We need a piece that holds a rubber inlet flap in a pool cleaner's dirt tray. The flap is a soft sheet, 150 mm long and 1 mm thick, with three 5.6 mm holes at 62 mm pitch. It lies on three bosses at the same pitch, about 6.3 mm across at the top, each with a 2.4 mm blind hole 20 mm deep. A narrow land, 1.5 mm wide at the top, joins the bosses. The inlet is 140 x 20 mm, and its rim begins 5.4 mm from the line of holes; the flap must bend freely from there, up to 60°. Don't reach past that rim. Suction of 0.04 bar over the inlet puts at most 11 N on the flap. It all stays in chlorinated or salt water at 5 to 45 °C. Quantity: 100,000 a year.

The piece must hold a soft sheet all along without squashing it, however hard the screws are driven. I make it a straight strip, 146 x 9 x 2.5 mm, so it covers nearly the flap's whole length and its edge stays 0.9 mm short of the inlet's rim.

Three round feet, 5.4 mm across, pass through the flap's 5.6 mm holes and stand on the bosses. They are 0.85 mm long against a 1 mm sheet, so the rubber is pressed by 0.15 mm at the feet and no more. Between them the grip isn't even: to press the rubber that far all along the 1.5 mm land takes about 0.45 N/mm, which would bow this PP strip by about 1.1 mm over 62 mm. So the strip gives way instead, and midway it merely lies on the sheet. That still holds the flap: the suction's 11 N, or 0.08 N/mm, bows the strip by only 0.2 mm, and the sheet stays on its feet. The feet also locate the flap.

A 3.4 mm hole through each foot takes a 2.9 mm thread-forming screw. Of the 11 N, the middle screw takes the most: 62 mm of strip at 0.08 N/mm, or about 5 N.

PP stands pool chemicals and is cheap. It is injection moulded, with the strip in one half of the mould and the feet in the other, so no slides are needed.

CAD program (build123d, mm):

```python
"""Flap retainer."""

import functools
import math
from build123d import *

WALL = 2.5  # thickness of the strip
DRAFT = 1
SLIGHT = 0.6  # draft of the feet
SMALL_CLEAR = 3.4
INLET_L = 140
CLAMP_PITCH = 62
CLAMP_W = 9
CLAMP_FOOT, CLAMP_GAP = 5.6, 0.85  # the retainer's feet pass through the flap and stand on the bosses


def lean(height, draft=DRAFT):
    return abs(height) * math.tan(math.radians(draft))


def outline(points, plane=Plane.XY):
    return Wire.make_polygon([plane.from_local_coords(p) for p in points])


def turned(points):
    """A solid of revolution about Z from its half section, as (r, z)."""
    return Solid.revolve(Face(outline(points, Plane.XZ)), 360, Axis.Z)


def peg(d, z0, z1, draft=SLIGHT):
    """A drafted pin, boss or hole: d across at z0, narrower toward z1."""
    return turned([(0, z0), (d / 2, z0), (d / 2 - lean(z1 - z0, draft), z1), (0, z1)])


def oblong(x, y, r, z):
    wire = outline([(-x, -y), (x, -y), (x, y), (-x, y)], Plane.XY.offset(z))
    return wire.fillet_2d(r, wire.vertices()) if r else wire


def block(x, y, z0, z1, r=0, draft=DRAFT):
    """A drafted block that reaches x and y to each side at z0, narrower toward z1."""
    less = lean(z1 - z0, draft)
    return Solid.make_loft([oblong(x, y, r, z0), oblong(x - less, y - less, r and max(r - less, 0.2), z1)], ruled=True)


@functools.cache
def make_retainer():
    with BuildPart() as strip:
        add(block(INLET_L / 2 + 3, CLAMP_W / 2, 0, WALL, r=3))
        with GridLocations(CLAMP_PITCH, 0, 3, 1):
            add(peg(CLAMP_FOOT - 0.2, 0, -CLAMP_GAP))
            Hole(SMALL_CLEAR / 2)
    return strip.part


result = make_retainer()
```
